- Job: pass the torque of a hand key to the output wheel of a valve actuator. When the motor drives instead, this gear idles at about 100 rpm.
- Datum: top of the bearing boss on which the gear rests.
- Output wheel: nitrided steel, 72 teeth, module 0.8, 20° pressure angle, from 0 to 7 mm. Its axis is 35.2 mm from this gear's axis. Its teeth are 0.05 mm thinner than nominal, and the mesh should have 0.1 mm of backlash.
- Hand shaft: 5 mm seat from 0 to 6 mm, under a 10 mm shoulder.
- A tolerance ring, 5 × 6 × 6 mm, joins gear and shaft by friction. It must slip at 1.2 N m, in both directions, so that a strong hand breaks nothing.
- The housing is closed and greased for life.
- 3,000 pieces a year.

At 35.2 mm between axes, a 72-tooth wheel of module 0.8 calls for 16 teeth. That gives a 12.8 mm pitch diameter and a ratio of 4.5.

I sinter the gear in steel and harden it. It has one outline over its whole height, so a press forms teeth and bore together and no tooth has to be cut.

At the slip torque the teeth carry 1,200 / 6.4 = 188 N. With a form factor of about 0.3, the root stress is 188 / (6 × 0.8 × 0.3) = 130 N/mm², which hardened sintered steel bears. Hardening also suits the nitrided wheel it runs against.

The width is 6 mm, the full length of seat and ring, and it lies wholly within the wheel's 7 mm. The teeth are thinned by 0.05 mm, which with the wheel's own 0.05 gives the backlash.

The bore is a plain 6 mm with no keyway, because the ring has to slip in it. It is honed after hardening, since the slip torque depends on how far the ring is squeezed. The wall from bore to tooth root is 2.4 mm.

The model, in FreeCAD:

```python
"""Pinion. On the hand shaft's tolerance ring, which slips at 1.2 N m: the hexagon key can put only 3000 to 4500 N on the stem."""

import math
import FreeCAD as App
import Part
from FreeCAD import Vector


def tan(degrees):
    return math.tan(math.radians(degrees))


def polar(radius, degrees):
    return Vector(radius * math.cos(math.radians(degrees)), radius * math.sin(math.radians(degrees)), 0)


MODULE = 0.8
BACKLASH = 0.1
PINION = 16
PINION_W = 6
GEAR_BORE = 6


def teeth(count, module=MODULE):
    """A 20 degree involute spur gear with a tooth on +x."""
    pitch = module * count / 2
    base, root, tip = pitch * math.cos(math.radians(20)), pitch - 1.25 * module, pitch + module

    def half(r):
        a = math.acos(min(base / r, 1))
        return math.degrees((math.pi * module - BACKLASH) / 4 / pitch + tan(20) - math.radians(20) - math.tan(a) + a)

    start = max(base, root)
    edges = []
    for at in (k * 360 / count for k in range(count)):
        rise = [polar(r, at - half(r)) for r in (start, (start + tip) / 2, tip)]
        fall = [polar(r, at + half(r)) for r in (tip, (start + tip) / 2, start)]
        if start > root:
            edges.append(Part.makeLine(polar(root, at - half(root)), rise[0]))
        edges.append(Part.Arc(*rise).toShape())
        edges.append(Part.makeLine(rise[-1], fall[0]))
        edges.append(Part.Arc(*fall).toShape())
        if start > root:
            edges.append(Part.makeLine(fall[-1], polar(root, at + half(root))))
        edges.append(Part.makeLine(polar(root, at + half(root)), polar(root, at + 360 / count - half(root))))
    return Part.Face(Part.Wire(edges))


gear = teeth(PINION).extrude(Vector(0, 0, PINION_W))
bore = Part.makeCylinder(GEAR_BORE / 2, PINION_W + 2, Vector(0, 0, -1))

result = gear.cut(bore)
Part.show(result)
```
